- 2,000 a year, four to a quadcopter.
- Each holds one corner of a battery deck 22 mm above the hub's upper plate.
- Both plates have 3.4 mm holes for M3 screws, which come from the far sides. The hub plate is 2.5 mm thick and the deck 2 mm; both are laminate.
- Heights from the hub plate: the rounded corner of a circuit board passes 4.2 mm from the axis, between 4 and 5.6 mm up.
- At one of the four, a bracket with a 5.4 mm eye fits round the post between 6 and 9 mm up.
- Load: a 1.5 kg battery on four posts, so 19 N each in a 5 g landing, from any side.
- Outdoors, dry, with vibration from the motors.

The post has to take a screw at each end and stay slim beside a board, so I turn it from 6061-T6 bar and anodise it. The thread is cut straight into the metal, with no insert.

Each end is tapped M3, 7 mm deep. The two drilled holes leave about 3.5 mm of solid metal between them in the 22 mm length.

The body is 5 mm, which leaves 1 mm of wall round the thread and passes the 5.4 mm eye. The foot is 6.5 mm wide, so it presses on about three times the laminate area that the top does.

The foot is 4 mm high and stops level with the board's underside. A cone then brings it down to 5 mm within 1 mm, so the gap to the board's corner grows from about 0.9 to 1.7 mm.

A side load of 19 N at the top bends the post most just above the cone, 17 mm down, where the body is 5 mm and threaded inside: 19 x 17 = 323 N·mm, about 30 MPa.

CAD program (build123d, mm):

```python
"""Deck standoff."""

from math import radians, tan
from build123d import *

PITCH = {2: 0.4, 2.5: 0.45, 3: 0.5, 4: 0.7, 5: 0.8}
TAP_DEPTH, DRILL_DEPTH = 7, 8.5  # blind M3 holes
STANDOFF_H = 22
STANDOFF_D, STANDOFF_FOOT_D, STANDOFF_FOOT_H = 5, 6.5, 4


def turned(profile):
    """A half section of (radius, z) points, ready to revolve about z."""
    return Face(Wire.make_polygon([(r, 0, z) for r, z in profile]))


def blind_tap(d, tap, drill):
    """A tapped hole from z = 0 downward, with its drill's point."""
    core = (d - PITCH[d]) / 2
    return Solid.revolve(turned([(0, 0), (d / 2, 0), (d / 2, -tap), (core, -tap), (core, -drill), (0, -drill - core / tan(radians(59)))]), 360, Axis.Z)


OVER = Rot(180, 0, 0)
EDGE = 0.3
STANDOFF_PROFILE = [(STANDOFF_FOOT_D / 2 - EDGE, 0), (STANDOFF_FOOT_D / 2, EDGE), (STANDOFF_FOOT_D / 2, STANDOFF_FOOT_H), (STANDOFF_D / 2, STANDOFF_FOOT_H + 1),
                    (STANDOFF_D / 2, STANDOFF_H - EDGE), (STANDOFF_D / 2 - EDGE, STANDOFF_H)]
profile = STANDOFF_PROFILE

length = profile[-1][1]
with BuildPart() as piece:
    revolve(turned([(0, 0), *profile, (0, length)]), Axis.Z)
    with Locations(Pos(0, 0, length), OVER):
        add(blind_tap(3, TAP_DEPTH, DRILL_DEPTH), mode=Mode.SUBTRACT)

result = piece.part
```
